**Job:** A breaker's toggle is carried by a U-shaped steel yoke. Each of the yoke's two legs swings on its own pivot, fixed to the frame plate beside it. Design this pivot.

**Requirements**
- Measured inward from the plate's inner face, the leg lies between 0.3 and 2.3 mm. Its bore is 6 mm.
- The plate is 2 mm thick with a 4 mm hole.
- A contact arm and links move between the legs, so no shaft can run across. Springs pass 2.95 mm inward of the plate. Outside the plate 1 mm is free.
- The yoke swings through 30°, by hand.
- Worst load: the contacts are welded and the operator forces the toggle toward OFF. 225 N act at most 70 mm from the pivot, against a stop 22.7 mm from it. The two pivots share at most 225 + 225 x 70 / 22.7 = 920 N, or 460 N each.
- The pivot must not work loose.
- Quantity: 4,000 a year.

With no shaft allowed across the yoke, each side gets a short stud riveted into its plate. C10C is soft enough to be headed over cold. The studs are turned from bar and zinc plated.

The bearing is 5.9 in diameter, for 0.1 of play in the 6 bore, and reaches 2.3 inward, so it supports the leg's full thickness. A 0.4 chamfered tip leads it into the bore and ends at 2.7, short of the springs.

A 3.95 shank goes through the plate. The step between the two diameters seats on the plate's inner face, and the shank's end is spread to about 5.3 on the outside, where it stands out by 0.6.

The load acts 1.3 from the plate. The shank takes 460 x 1.3 = 600 N mm, or about 100 MPa in bending, which this steel carries.

The part in OpenSCAD (millimetres):

```openscad
// Yoke stud.

$fn = 96;

RUN = 0.1;
SHAFT_D = 6;
PIN_D = 4;
FRAME_T = 2;
FRAME_Y = 17;
YOKE_Y = 14.7;


// Revolves (radius, z) corners about Z.
module lathe(profile) {
    rotate_extrude() polygon(profile);
}

function other_end(corners) =
    [for (i = [len(corners) - 1 : -1 : 0]) [corners[i][0], -corners[i][1]]];

// (radius, z) corners of a shank's end beyond a face, as headed over or as turned.
function rivet_tail(r, face, riveted) = riveted
    ? [[r, face], [r + 0.7, face], [r + 0.4, face + 0.6], [0, face + 0.6]]
    : [[r, face + 0.8], [r - 0.2, face + 1], [0, face + 1]];


riveted = true;

neck = FRAME_Y - YOKE_Y;
r = (SHAFT_D - RUN) / 2;
shank = (PIN_D - 0.05) / 2;

lathe(concat(
    other_end(rivet_tail(shank, FRAME_T, riveted)),
    [[shank, 0], [r, 0], [r, neck], [r - 0.4, neck + 0.4], [0, neck + 0.4]]
));
```
